A research robot's waist stands in a fork on the base's flat deck. This part hides the fork's foot; two of them close round it. Origin: middle of the waist's axis; x along the axis, y fore and aft, z up.

- Deck at z = -107, with M3 threads at x = 0, y = ±94.
- Fork foot inside: |x| ≤ 64, |y| ≤ 80, from the deck to z = -69. Its cheeks reach down to z = -92, within |x| ≤ 71 and |y| ≤ 38. Wires rise through an 18 mm hole at x = -70, y = 0.
- A fixed cap at each end of the axis: radius 67, from |x| = 45 to 76, outer edge rounded by 20, sides straight down to z = -65. It rises out of the cover.
- Between the caps a drum of radius 67 turns. The body's skin turns with it and sweeps down to z = -24.
- Room on the deck: |x| ≤ 115, |y| ≤ 150.
- Must come off with the waist standing.
- In plain sight indoors; bears only knocks.
- 40 a year.

The fork is already standing, so the cover splits at x = 0 and each half slides in from its side. Front and back are alike, so one shape, turned by 180°, serves both sides.

Forty a year don't pay for a mould. The halves are sintered in PA12, then filled, sanded and painted. Walls are 2.5 mm, but they lean inward and thin toward the upper edge, since each half must slide in past the cap. Left to run on, the rim round the cap would end in a knife edge: at z = -30 in the middle of the cap's face, and as low as z = -41 at its rounded corners. An arch with its crown at z = -25 would be under 0.5 mm thick there. Such edges neither sinter cleanly nor stand a knock. So rim and crown stop where at least 1 mm of wall is left: the rim runs level at z = -45 across the cap's face and rises from the corners to z = -27 beside the arch, and the crown lies at z = -26.5.

Both deck threads lie on the seam. Each half carries half of each screw hole, so two M3 screws hold both halves. Their heads sit on a 2.5 mm floor in wells of 12 mm, open upward for the key. Solid pads, 8 mm high, stiffen the foot there. The halves stop 0.2 mm short of the middle, which leaves an even 0.4 mm seam.

The opening for the cap follows its shape with 0.5 mm of room; the cap's lower edge hangs free inside the cover. At the level rim the wall itself stands up to 2.3 mm off the cap's face. Between the caps the upper edge is an arch with its crown at z = -26.5, below the sweep of the body's skin.

The part in build123d (millimetres):

```python
"""Pedestal cover."""

import math
from bisect import bisect
from itertools import accumulate
from build123d import *

DECK_Z = 358
WAIST1_Z = 465
WALL, SEAM = 2.5, 0.4
PEDESTAL = [(-112, 101, -133, 133, 4), (-100, 98, -126, 126, 4), (-70, 88, -101, 101, 4), (-42, 80, -82, 82, 4), (-25, 75, -71, 71, 4), (-16, 72, -66, 66, 4)]
PEDESTAL_FACET = [(-114, -114), (-92, -70), (-62, -14)]  # a facet is flat across, and runs through these (y, z)


def sin(degrees):
    return math.sin(math.radians(degrees))


def cos(degrees):
    return math.cos(math.radians(degrees))


def smooth(stations, values, at):
    """The value at a station, on a curve through the given ones that never overshoots them."""
    steps = [b - a for a, b in zip(stations, stations[1:])]
    rates = [(v - u) / h for u, v, h in zip(values, values[1:], steps)]
    slopes = [rates[0], *(2 * p * q / (p + q) if p * q > 0 else 0 for p, q in zip(rates, rates[1:])), rates[-1]]
    k = min(max(bisect(stations, at) - 1, 0), len(steps) - 1)
    t, h = (at - stations[k]) / steps[k], steps[k]
    return (1 + 2 * t) * (1 - t) ** 2 * values[k] + t * (1 - t) ** 2 * h * slopes[k] + t * t * (3 - 2 * t) * values[k + 1] + t * t * (t - 1) * h * slopes[k + 1]


def closed_curve(points):
    return Wire([Edge.make_spline(points, periodic=True, parameters=list(range(len(points) + 1)))])


def section(z, x0, x1, y0, y1, n, count=28):
    """A superellipse at height z. n: 2 an ellipse, 3 full, 6 nearly square."""
    swell = lambda v: math.copysign(abs(v) ** (2 / n), round(v, 12))
    fine = [Vector((x0 + x1 + (x1 - x0) * swell(round(cos(a), 12))) / 2, (y0 + y1 + (y1 - y0) * swell(round(sin(a), 12))) / 2, z) for a in range(0, 361, 2)]
    run = [0, *accumulate((b - a).length for a, b in zip(fine, fine[1:]))]
    spots = [(bisect(run, s := run[-1] * ((k + 3.5) % count) / count) - 1, s) for k in range(count)]
    return closed_curve([fine[i] + (fine[i + 1] - fine[i]) * ((s - run[i]) / (run[i + 1] - run[i])) for i, s in spots])


def hull(rows, wall=0.0, at=Plane.XY):
    """A smooth solid through rows; with a wall, the room inside it."""
    rows = [(z, *(x if isinstance(x, tuple) else (-x, x)), y0, y1, n) for z, x, y0, y1, n in rows]
    run = [0, *accumulate(math.hypot(b[0] - a[0], max(abs(v - u) for u, v in zip(a[1:5], b[1:5]))) for a, b in zip(rows, rows[1:]))]
    row_at = lambda s: [smooth(run, column, s) for column in zip(*rows)]
    count, sections = min(max(round(run[-1] / 10), 10), 26), []
    for k in range(count):
        s = run[-1] * k / (count - 1)
        row, below, above = row_at(s), row_at(max(s - 3, 0)), row_at(min(s + 3, run[-1]))
        if wall:
            flares = [math.atan2((above[i] - below[i]) * (-1) ** i, above[0] - below[0]) for i in range(1, 5)]
            rise = wall * sum(math.sin(f) ** 3 for f in flares) / (sum(math.sin(f) ** 2 for f in flares) + 1e-9)
            row = [row[0] + rise, *(row[i] - (-1) ** i * (wall - rise * math.sin(f)) / math.cos(f) for i, f in enumerate(flares, 1)), row[5]]
            if k in (0, count - 1):
                row[0] = rows[0][0] + max(rise, 1) if k == 0 else rows[-1][0] + min(rise, -1)
        sections.append(at * section(*row))
    return Solid.make_loft(sections)


def faceted(rows, facet, wall=0.0, sides=(-1,)):
    """A hull whose front (side -1) or back is cut flat between two edges; with a wall, the room inside it."""
    line = Edge.make_spline([Vector(-400, y, z) for y, z in facet])
    points = [line @ (k / 8) - (line % (k / 8)).cross(Vector(-wall, 0, 0)) for k in range(9)]
    body = hull(rows, wall)
    for side in sides:
        way = [Vector(p.X, -side * p.Y, p.Z) for p in points]
        ahead = Wire.make_polygon([way[-1], *(p + Vector(0, side * 100, 0) for p in (way[-1], way[0])), way[0]], close=False)
        body -= Solid.extrude(Face(Wire([Edge.make_spline(way), *ahead.edges()])), (800, 0, 0))
    return body


X = Vector(1, 0, 0)
Z = Vector(0, 0, 1)
CLEARANCE = {2: 2.4, 2.5: 2.9, 3: 3.4, 4: 4.5, 5: 5.5, 6: 6.6, 8: 9}
FAR = 500


def spot(point, way):
    """The place of a hole or screw; its z points out of the work."""
    return Location(Plane(Vector(point), z_dir=Vector(way)))


def block(x0, x1, y0, y1, z0, z1):
    return Solid.make_box(x1 - x0, y1 - y0, z1 - z0, Plane((x0, y0, z0)))


def rod(start, end, diameter):
    way = Vector(end) - Vector(start)
    return Solid.make_cylinder(diameter / 2, way.length, Plane(Vector(start), z_dir=way))


def oblong(u0, u1, v0, v1, radius=0):
    with BuildSketch() as sketch, Locations(((u0 + u1) / 2, (v0 + v1) / 2)):
        RectangleRounded(u1 - u0, v1 - v0, radius) if radius else Rectangle(u1 - u0, v1 - v0)
    return sketch.sketch


def spun(points):
    return Solid.revolve(Face(Wire.make_polygon([(r, 0, z) for r, z in points])), 360, Axis.Z)


def point_of(frame, point):
    return tuple(round(v, 3) + 0.0 for v in (frame * Pos(Vector(point))).position)


COVER_M = 3
WELL_FLOOR = 2.5
STUD_D = 9.5
WELL_D = 6.4


def along(place, start, end, diameter):
    return rod(point_of(place, (0, 0, start)), point_of(place, (0, 0, end)), diameter)


def within(x=(-FAR, FAR), y=(-FAR, FAR), z=(-FAR, FAR)):
    return block(*x, *y, *z)


def hollow(outer, room, keep, studs=(), bosses=(), cuts=()):
    """The part of a skin that lies in keep, hollowed to its wall, with a boss and a well at each stud."""
    bosses = [*bosses, *(along(s, 0, 150, STUD_D) for s in studs)]
    wells = [s * spun([(0, -1), (CLEARANCE[COVER_M] / 2, -1), (CLEARANCE[COVER_M] / 2, WELL_FLOOR), (WELL_D / 2, WELL_FLOOR), (WELL_D / 2, 150), (0, 150)]) for s in studs]
    add(outer & keep)
    add(room.cut(*bosses) if bosses else room, mode=Mode.SUBTRACT)
    if wells or cuts:
        add([*wells, *cuts], mode=Mode.SUBTRACT)


def cap_profile(radius, inner, outer, edge):
    """Half of a cheek cap's section in (x, y), from its rim at x = inner to its face."""
    with BuildSketch() as profile:
        add(oblong(inner, outer, 0, radius))
        fillet(profile.vertices().group_by(Axis.X)[-1].sort_by(Axis.Y)[-1], edge)
    return profile.sketch


def cap_body(radius, inner, outer, edge, wall=0, straight=0):
    """A round cap about x; with straight, its upper half runs on so far along z."""
    half = cap_profile(radius - wall, inner - wall, outer - wall, edge - wall).face()
    if not straight:
        return Solid.revolve(half, 360, Axis.X)
    return Solid.revolve(half, 180, Axis((0, 0, 0), -X)).fuse(*(Solid.extrude(f, Z * (straight - wall)) for f in (half, half.mirror(Plane.XZ)))).clean()


PEDESTAL_SCREW_Y = 94
SIDES = (1, -1)
WAIST_CAP = (67, 45, 76, 20)
PEDESTAL_WELL = 12
CHEST_BOTTOM = 66


def pedestal_studs():
    return [spot((0, side * PEDESTAL_SCREW_Y, DECK_Z - WAIST1_Z), Z) for side in SIDES]


deck, (radius, inner, outer, edge) = DECK_Z - WAIST1_Z, WAIST_CAP
cheek = Rot(180, 0, 0) * cap_body(radius + 0.5, inner - 0.5, outer + 0.5, edge, straight=CHEST_BOTTOM)
arch = block(-inner, inner, -FAR, FAR, -60, 0) - rod((0, -FAR, -92.5), (0, FAR, -92.5), 132)
rim = within(x=(0, FAR), z=(-45, 0)) - Pos(inner, 0, -27) * Rot(0, 30, 0) * within(z=(-FAR, 0))  # level at the cap's face, rising toward the arch; leaves at least 1 mm of wall
feet = [block(-8, 8, *sorted((side * 87, side * FAR)), deck - 5, deck + 8) for side in SIDES] + [along(s, 0, 150, PEDESTAL_WELL + 2 * WALL) for s in pedestal_studs()]
with BuildPart() as half:
    hollow(*(faceted(PEDESTAL, PEDESTAL_FACET, wall, SIDES) for wall in (0, WALL)), within(x=(SEAM / 2, FAR), z=(deck, -24)), pedestal_studs(), feet, [along(s, WELL_FLOOR, 150, PEDESTAL_WELL) for s in pedestal_studs()])
    for cut in (cheek, arch, rim, block(-FAR, outer - edge, -radius - 0.6, radius + 0.6, -CHEST_BOTTOM, 0)):
        add(cut, mode=Mode.SUBTRACT)

result = half.part
```
